- Shuts the greased spur-gear room on the side of a robot's tilting hand.
- Datum: centre of the hand's machined face, 222 x 124 mm with 10 mm corners.
- Opening in that face: 182 x 86 mm with round ends, centred 9 mm forward of the datum.
- Threads: six M5, 12 mm deep, at -98, 0 and +98 mm along the face and ±52 mm across.
- Shaft-end screws inside come to 2 mm below the face.
- The joint is sealed with liquid gasket and must stay tight while the hand swings.
- This is an outer side of the hand; crates and shelves may brush it.
- Dust and oil mist outside.
- Yearly need: 60.

Because the gears and their screws stay below the face, the cover can be a flat plate with no pocket. It matches the face's outline, 222 x 124 mm with 10 mm corners, so no ledge collects dirt.

Liquid gasket seals only if the plate stays flat between screws, and these are about 100 mm apart. I take 12 mm of 6061 tooling plate. That also lets the six counterbores go 6 mm deep, so the 5 mm heads lie below the surface that brushes past shelves. Six millimetres remain under each head, and an M5 x 16 screw reaches 10 mm into the hand.

Aluminium keeps weight off the end of the arm. The plate is milled in one set-up, outline and holes together, then tumbled and painted. The underside is masked, since liquid gasket holds no better than the paint it lies on.

The part in build123d (millimetres):

```python
"""Gear cover."""

from typing import NamedTuple
from build123d import *

PITCH = {3: 0.5, 4: 0.7, 5: 0.8, 6: 1, 8: 1.25, 10: 1.5, 12: 1.75, 16: 2, 20: 2.5}  # ISO 261
CLEAR = {3: 3.4, 4: 4.5, 5: 5.5, 6: 6.6, 8: 9, 10: 11, 12: 13.5, 16: 17.5, 20: 22}  # ISO 273
SINK = {4: 8, 5: 10, 6: 11, 8: 15, 10: 18, 12: 20, 16: 26, 20: 33}  # DIN 974


class Holes(NamedTuple):
    """Like holes in a face whose z points out of the metal. kind: clear, plain, tap, tap through, ream, ream to the floor or ream through."""
    face: Plane
    spots: list
    kind: str
    size: float
    depth: float
    sunk: float = 0
    chamfer: float = 0


def grid(xs, ys):
    return [(x, y) for x in xs for y in ys]


def both(v, centre=0):
    return centre - v, centre + v


def down(plane, z, spots, *how):
    """Holes that start at height z over a plane and run toward -z."""
    return Holes(plane.offset(z), list(spots), *how)


XY = Plane.XY
GEAR_COVER = (222, 124, 12)
GEAR_COVER_SPOTS = grid((-98, 0, 98), both(52))
GEAR_COVER_HOLES = down(XY, GEAR_COVER[2], GEAR_COVER_SPOTS, "clear", 5, GEAR_COVER[2], 6)


def oblong(plane, length, width, radius=0, at=(0, 0)):
    with BuildSketch(plane) as sketch:
        with Locations(at):
            RectangleRounded(length, width, radius) if radius else Rectangle(length, width)
    return sketch.sketch


def block(plane, length, width, z0, z1, radius=0, at=(0, 0), mode=Mode.ADD):
    extrude(oblong(plane.offset(z0), length, width, radius, at), z1 - z0, dir=plane.z_dir, mode=mode)


def drilled(holes):
    """Diameter and full depth of the drill that makes or starts these holes."""
    if holes.kind.startswith("tap"):
        return round(holes.size - PITCH[holes.size], 2), holes.depth + 2 * PITCH[holes.size] * (holes.kind == "tap")
    if holes.kind.startswith("ream"):
        return round(holes.size) - 0.25, holes.depth + {"ream": 1, "ream to the floor": 0.1}.get(holes.kind, 0)
    return CLEAR[holes.size] if holes.kind == "clear" else holes.size, holes.depth


def drill(*patterns):
    for holes in patterns:
        core, deep = drilled(holes)
        r = core / 2 if holes.kind == "clear" else holes.size / 2
        mouth = [(SINK[holes.size] / 2, 0), (SINK[holes.size] / 2, -holes.sunk), (r, -holes.sunk)] if holes.sunk else [(r, 0)]
        if holes.chamfer:
            mouth[:1] = [(mouth[0][0] + holes.chamfer, 0), (mouth[0][0], -holes.chamfer)]
        end = [(core / 2, -holes.depth), (core / 2, -deep), (0, -deep - 0.3 * core)] if holes.kind in ("tap", "ream", "ream to the floor") else [(0, -deep)]
        cutter = Solid.revolve(Face(Wire.make_polygon([(x, 0, z) for x, z in [(0, 0), *mouth, (r, -holes.depth), *end]])), 360, Axis.Z)
        add([holes.face.location * Pos(u, v) * cutter for u, v in holes.spots], mode=Mode.SUBTRACT)


def plate(size, *holes, radius=0, under=False):
    """A plate on z = 0, or under it, with its holes."""
    with BuildPart() as flat:
        block(XY, size[0], size[1], -size[2] * under, size[2] * (not under), radius)
        drill(*holes)
    return flat.part


result = plate(GEAR_COVER, GEAR_COVER_HOLES, radius=10)
```
